This tube connects a suspension fork's crown to the bicycle frame and handlebar stem. All heights are from the crown's top face, along the tube's axis.

The crown has a 29.97 mm bore reaching 30 mm down, then a 33 mm counterbore open below. The tyre can rise to 40 mm below the datum. Above the crown sit a headset race with a 30 mm seat, 6 mm high, and bearings and a stem for 28.6 mm. The upper bearing is 100 to 150 mm above the lower. A star nut for a 25 mm bore is driven 17 mm into the top, is 14 mm long, and pulls the tube upward to preload the bearings.

Braking bends the tube by 602 N·m at the race, falling to nothing at the upper bearing. Frames need at least 225 mm above the datum; shops cut it to length. It lives in rain and sweat. Quantity: 1,000 a year.

Bending peaks at the race and fades upward, so the wall should do the same. The tube is turned from 7075-T6 and anodised.

At the race the bore is 18 mm: 602,000 N·mm / 1,936 mm³ = 311 MPa. A 25 mm bore there would give 630 MPa, beyond the alloy's yield. The top 150 mm is opened to 25 mm, which also suits the star nut. That bore starts 104 mm up, where a frame with 150 mm between bearings leaves 185 N·m, or 193 MPa.

The crown seat is 30.05 mm, 0.08 mm tight, and runs on 6 mm above the crown as the race seat. A 6 mm radius eases it into the 28.6 mm tube, avoiding a sharp step near the highest bending.

A 32 mm lip, 2.5 mm high, sits in the counterbore and stops the star nut's pull from drawing the tube upward. The tube is 254 mm long above the crown.

The model, in FreeCAD:

```python
"""Steerer."""

import FreeCAD as App
import Part
from FreeCAD import Vector
from math import asin, cos, sin, sqrt

STEERER_D, STEERER_L, STEERER_BORE = 28.6, 254, 25
RACE_D, RACE_H, RACE_BLEND_R = 30.05, 6, 6
SHANK_L = 30
LIP_D = 32
LIP_H = 2.5
BUTT_BORE, BUTT_DEPTH = 18, 150
DRILL_POINT = 0.3  # of the diameter, at 118 degrees


def drilled(d, mouth, end):
    """A blind hole drilled down from mouth, with its conical point below end."""
    profile = Part.makePolygon([
        Vector(0, 0, mouth),
        Vector(d / 2, 0, mouth),
        Vector(d / 2, 0, end),
        Vector(0, 0, end - DRILL_POINT * d),
        Vector(0, 0, mouth),
    ])
    return Part.Face(profile).revolve(Vector(0, 0, 0), Vector(0, 0, 1), 360)


# A concave run-out from the race's shoulder up into the steerer's diameter
step = (RACE_D - STEERER_D) / 2
length = sqrt(step * (2 * RACE_BLEND_R - step))
half_angle = asin(length / RACE_BLEND_R) / 2
blend_top = Vector(STEERER_D / 2, 0, RACE_H + length)
blend_mid = blend_top + Vector(
    RACE_BLEND_R * (1 - cos(half_angle)), 0, -RACE_BLEND_R * sin(half_angle)
)
blend_end = Vector(RACE_D / 2, 0, RACE_H)
blend = Part.Arc(blend_top, blend_mid, blend_end).toShape()

foot = -SHANK_L - LIP_H
outline = Part.makePolygon([
    blend_end,
    Vector(RACE_D / 2, 0, -SHANK_L),
    Vector(LIP_D / 2, 0, -SHANK_L),
    Vector(LIP_D / 2, 0, foot),
    Vector(0, 0, foot),
    Vector(0, 0, STEERER_L),
    Vector(STEERER_D / 2, 0, STEERER_L),
    blend_top,
])
profile = Part.Face(Part.Wire([blend] + outline.Edges))
steerer = profile.revolve(Vector(0, 0, 0), Vector(0, 0, 1), 360)

steerer = steerer.cut(Part.makeCylinder(BUTT_BORE / 2, STEERER_L - foot, Vector(0, 0, foot)))
steerer = steerer.cut(drilled(STEERER_BORE, STEERER_L, STEERER_L - BUTT_DEPTH))

top_edges = [e for e in steerer.Edges if e.BoundBox.ZMin > STEERER_L - 0.01]
steerer = steerer.makeChamfer(0.4, top_edges)

result = steerer
Part.show(result)
```
